A drone's frame is built of 25 mm tubes with 1 mm walls, and this joint fixes the end of one square across the side of another. From the crossed tube's axis, a separate cap closes the far half of the clamp and stops 0.5 mm short of it; its two M4 screws stand 16 mm to each side of that axis and reach 8 mm past it into this piece. The other tube is bonded in, and a 3 x 28 mm spring pin, square to both tubes, crosses it 23 mm from its end to hold its angle while the adhesive sets. The worst load is about 700 N along the bonded tube, when a hard landing levers a frame arm against it. Joints stand in rain and farm chemicals, and 600 are used a year.

The joint is a socket with half a clamp on its end. Nearly all of it is round, so it is turned from 6061 bar, and milling adds only the cross seat, threads and pin hole.

The clamp end is 40 mm across, which leaves metal outside the M4 threads. They are tapped to 9.5 mm from the axis, for screws that reach 8. A cone then narrows the body to a 29 mm socket. That suits the 28 mm pin, which stays just below the surface.

The socket's floor lies 15 mm from the crossed tube's axis, so 2.5 mm of metal separates it from the seat. The bore is 25.3 mm, which leaves 0.15 mm of adhesive all round. At 31 mm deep it bonds about 2,400 mm², so 700 N makes only 0.3 MPa of shear. Small chamfers at the mouth lead the tube in. A 20 mm bore joins socket and seat.

CAD program (FreeCAD, mm):

```python
"""Tee. Pinned and bonded on a tube's end; its saddle is clamped across another tube."""

from math import radians, tan

import FreeCAD as App
import Part
from FreeCAD import Vector

TUBE_D = 25
PIN_D = 3
PIN_FROM = 23
CLAMP_GAP = 0.5
CLAMP_PITCH = 16
CLAMP_W = 40
TAP_DEPTH, TAP_DRILL_DEPTH = 9.5, 12  # from the tube's axis
SOCKET_D, SOCKET_OD, TEE_BORE = 25.3, 29, 20  # 0.15 of epoxy round the tube
TEE_COLLAR, TEE_NECK, TEE_SEAT, TEE_REACH = 13, 31, 15, 46
LEAD_IN = 0.5
CORE = {3: 2.5, 4: 3.3}
O = Vector(0, 0, 0)
X = Vector(1, 0, 0)
Z = Vector(0, 0, 1)
SIDES = (-1, 1)


def outline(points):
    """A closed outline on XZ; it is the half section of a turned piece."""
    corners = [Vector(x, 0, z) for x, z in points]
    return Part.Face(Part.makePolygon(corners + corners[:1]))


def rod(d, a, b):
    return Part.makeCylinder(d / 2, (b - a).Length, a, b - a)


def drilled(d, depth):
    """A blind hole down from the origin, with the drill's point."""
    return outline([(0, 1), (d / 2, 1), (d / 2, -depth), (0, -depth - d / 2 / tan(radians(59)))]).revolve(O, Z, 360)


def clamp_seat():
    """The tube's seat along x and the two tapped holes of a clamp that lies below z = 0."""
    holes = [hole.translated(Vector(0, s * CLAMP_PITCH, 0)) for s in SIDES
             for hole in (rod(4, Z, Z * -TAP_DEPTH), drilled(CORE[4], TAP_DRILL_DEPTH))]
    return [rod(TUBE_D, X * -50, X * 50), *holes]


def socket_section(top, collar, neck, seat, reach):
    return outline([(TEE_BORE / 2, top), (CLAMP_W / 2, top), (CLAMP_W / 2, -collar), (SOCKET_OD / 2, -neck), (SOCKET_OD / 2, LEAD_IN - reach), (SOCKET_OD / 2 - LEAD_IN, -reach),
                    (SOCKET_D / 2 + LEAD_IN, -reach), (SOCKET_D / 2, LEAD_IN - reach), (SOCKET_D / 2, -seat), (TEE_BORE / 2, -seat)])


def pin_hole(seat):
    return rod(PIN_D, Vector(0, -SOCKET_OD, -seat - PIN_FROM), Vector(0, SOCKET_OD, -seat - PIN_FROM))


part = socket_section(-CLAMP_GAP, TEE_COLLAR, TEE_NECK, TEE_SEAT, TEE_REACH).revolve(O, Z, 360)
for tool in [*clamp_seat(), pin_hole(TEE_SEAT)]:
    part = part.cut(tool)

result = part.removeSplitter()
Part.show(result)
```
